When a loaded chain hoist tilts, by up to 9°, its slack chain leans against a cross stay in the frame. Two suspension plates also hang on this stay, and the chain must run past them without catching. A roller between the plates is to lead it.

- Stay: 20 mm diameter, fixed.
- Suspension plates: one on each side, inner faces 9 mm apart, with round eyes of 32.5 mm diameter about the stay's axis.
- Chain: 8 mm round wire, links 26.5 mm wide. Every second link stands upright, in line with the gap between the plates.
- Load: at most the weight of one strand of the slack loop, about 3 m at 1.4 kg/m, or 41 N.
- Slow, occasional running in dust and damp air; no upkeep.
- One per hoist, 8,000 a year.

An upright link is 8 mm thick and the gap between the plates is 9 mm, so without a roller a link could drop in and snag. The load is only some 40 N. A ring sawn from S235 tube is enough, with no machining beyond the cut and a tumble to take off the burrs.

The outside is 32 mm, 0.25 mm below the rims of the plates' eyes. The link's wire is round and narrower than the gap, so it touches the roller before it touches a plate.

The ring is 8.75 mm long. That fills the gap, which also keeps the plates apart, and leaves 0.25 mm for it to turn. The 21 mm bore has 1 mm of play on the stay, so dirt is unlikely to jam it.

CAD program (build123d, mm):

```python
"""Slack roller."""

from build123d import *

END_PLAY = 0.5
STAY_D = 20
LOAD_CHAIN = (8, 24, 26.5)
STRAP_IN = LOAD_CHAIN[0] / 2 + END_PLAY
SPACER_BORE = STAY_D + 1
SLACK_ROLLER_D, SLACK_ROLLER_L = 32, 2 * STRAP_IN - END_PLAY / 2
UP = (Align.CENTER, Align.CENTER, Align.MIN)
outside = SLACK_ROLLER_D
bore = SPACER_BORE
height = SLACK_ROLLER_L

with BuildPart() as body:
    Cylinder(outside / 2, height, align=UP)
    Hole(bore / 2)

result = body.part
```
